- Main floor of a small indoor robot car; carries motors, batteries and upper decks, and shields the tyres from obstacles ahead and behind. Visitors look through it.
- Datum: midpoint between the wheels, x left, y to the tail.
- Tyres 66 × 26 mm: inner faces x ±54.5, axles y ±56, 11.75 mm below the underside.
- M3 screws: motor mounts (±26.7, ±31) and (±26.7, ±40); standoffs (±46, −101) and (±46, 25); stiffening sheet below (±45, 82) and (0, −30).
- Batteries and their rear plug lie from y −138 to 104. Straps 10 × 1.2 mm pass down at x ±13, y −57 and 15.
- Each side, four 1.5 mm wires rise near (±58, 0); their 5.9 × 4.4 mm plugs pass one by one.
- A 3.3 mm lead rises at (−46, 101), coming from (−5.2, 88).
- Load: 50 N thumb at (±69.5, 0).
- One a year.

The plate is flat, full of openings and must be seen through, so it is laser-cut from 3 mm clear acrylic with no tooling.

It runs from y −138 to 120, under the batteries and their plug. The waist is 103 mm wide and clears each tyre by 3 mm. Ahead of the tyres and behind them it widens to 143 mm. These wings cover 17 mm of each tyre's 26 mm width.

Between the wheels a 32 mm wide tab on each side carries the wires. Its 10 × 5.5 mm slot passes a plug beside wires already through. The slot's long side points outward, which leaves 26.5 mm of tab. The thumb bends that section at 50 × 13.75 / (26.5 × 3² / 6) = 17 MPa. The tab's roots have 6 mm radii, because acrylic cracks from sharp corners. The wings' four roots, at (±51.5, −96) and (±51.5, 92), have them too: if these were sharp, a knock on a wing could crack the plate there. The radii still clear the tyres by almost 3 mm. The stiffening sheet has the same four corners, so its designer is asked for 6 mm radii there as well.

The strap slots are 2.5 × 12 mm. The lead's slot is 13 × 5 mm and points along the lead, which can rise in a bend. Round ports, long slots at the nose and a row of small slots complete the plan.

The part in build123d (millimetres):

```python
"""Chassis plate; z = 0 is its underside, 11.75 above the axles."""

import math
from build123d import *

SIDES = (1, -1)
M3_CLEAR = 3.4
WHEELBASE = 112
BOX_X = 48  # outer face of the gearboxes
BOX_T = 18.8
BOX_BOLT_X = -20.5
BLOCK_T = 5
BLOCK_HOLE = 3.2
BLOCK_SCREW_SPAN = 9
BLOCK_X = BOX_X - BOX_T - BLOCK_T / 2
BLOCK_Y = WHEELBASE / 2 + BOX_BOLT_X
SHEET_T = 3
CHASSIS_HALF, WING_HALF, NOSE_SHOULDER = 51.5, 71.5, 48
NOSE = (-138, -131.5, -99, -96)  # y at the middle, the shoulder, the wing's tip and its root
TAIL = (120, 114, 93, 92)
TAB_W, ROOT_R = 32, 6  # the tabs' and the wings' roots are rounded, as acrylic cracks from sharp corners
WIRE_SLOT = (10, 5.5)
TAB_SLOT_X = 58
PORT_D, PORT_YS = 18, (-105, 96)
NOSE_SLOT_Y, NOSE_SLOT, WING_SLOT_AT, WING_SLOT, WING_SLOT_ANGLE = -129, (60, 3.5), (51, -119), (24, 3.5), 35
TIE_SLOT, TIE_SLOT_Y, TIE_SLOT_XS = (4, 8), -86, (16, 24, 32)
CHASSIS_SCREWS, CENTRE_SCREW = [(45, 82), (-45, 82)], (0, -30)  # the pair stands beside the rear battery's way out over the tail
LEAD_TURN_Y = 88
LEAD_RISE = (-46, 101)
LEAD_SLOT = (13, 5)
LEAD_X = -5.2
STANDOFF_X = 46
STANDOFF_YS = (-101, 25)
STRAP_YS = (-57, 15)
BAND_X = 12.5
BAND_SLOT = (2.5, 12)


def chassis_outline():
    """The plan of the bottom deck: a waist between the wheels, and a winged bumper at each end."""
    with BuildSketch() as plan:
        with BuildLine():
            for middle, shoulder, tip, root in (NOSE, TAIL):
                bow = ThreePointArc((-NOSE_SHOULDER, shoulder), (0, middle), (NOSE_SHOULDER, shoulder))
                for side, end in zip(SIDES, (1, 0)):
                    TangentArc((side * NOSE_SHOULDER, shoulder), (side * WING_HALF, tip), tangent=(bow % end) * side)
                    Line((side * WING_HALF, tip), (side * CHASSIS_HALF, root))
            for side in SIDES:
                Line((side * CHASSIS_HALF, NOSE[-1]), (side * CHASSIS_HALF, TAIL[-1]))
        make_face()
        with Locations(*[(0, y) for y in PORT_YS]):
            Circle(PORT_D / 2, mode=Mode.SUBTRACT)
        with Locations((0, NOSE_SLOT_Y)):
            SlotOverall(*NOSE_SLOT, mode=Mode.SUBTRACT)
        for side in SIDES:
            with Locations((side * WING_SLOT_AT[0], WING_SLOT_AT[1])):
                SlotOverall(*WING_SLOT, rotation=side * WING_SLOT_ANGLE, mode=Mode.SUBTRACT)
            with Locations(*[(side * x, TIE_SLOT_Y) for x in TIE_SLOT_XS]):
                RectangleRounded(*TIE_SLOT, 1, mode=Mode.SUBTRACT)
        with Locations(Vector(LEAD_RISE) - LEAD_WAY * (LEAD_SLOT[0] - LEAD_SLOT[1]) / 2):
            SlotOverall(*LEAD_SLOT, rotation=math.degrees(math.atan2(LEAD_WAY.Y, LEAD_WAY.X)), mode=Mode.SUBTRACT)
        with Locations(*CHASSIS_SCREWS, CENTRE_SCREW, *STANDOFFS[:2]):
            Circle(M3_CLEAR / 2, mode=Mode.SUBTRACT)
    return plan.sketch


LEAD_WAY = (Vector(LEAD_RISE) - Vector(LEAD_X, LEAD_TURN_Y)).normalized()
STANDOFFS = [(s * STANDOFF_X, y) for y in STANDOFF_YS for s in SIDES]
CORNERS = [(s, end) for end in (-1, 1) for s in SIDES]
BLOCK_SCREWS = [(s * BLOCK_X, end * BLOCK_Y + k * BLOCK_SCREW_SPAN / 2) for s, end in CORNERS for k in SIDES]

with BuildPart() as plate:
    with BuildSketch() as plan:
        add(chassis_outline())
        RectangleRounded(2 * WING_HALF, TAB_W, 2)
        roots = [(s * CHASSIS_HALF, y, 0) for s in SIDES for y in (NOSE[-1], -TAB_W / 2, TAB_W / 2, TAIL[-1])]
        fillet([plan.vertices().sort_by_distance(root)[0] for root in roots], ROOT_R)
        with Locations(*[(s * TAB_SLOT_X, 0) for s in SIDES]):
            SlotOverall(*WIRE_SLOT, mode=Mode.SUBTRACT)  # the motors' wires come up here
        with Locations(*[(s * (BAND_X + BAND_SLOT[0] / 2), y) for s in SIDES for y in STRAP_YS]):
            RectangleRounded(*BAND_SLOT, 1, mode=Mode.SUBTRACT)
    extrude(amount=SHEET_T)
    with Locations(*STANDOFFS[2:]):
        Hole(M3_CLEAR / 2)
    with Locations(*BLOCK_SCREWS):
        Hole(BLOCK_HOLE / 2)

result = plate.part
```
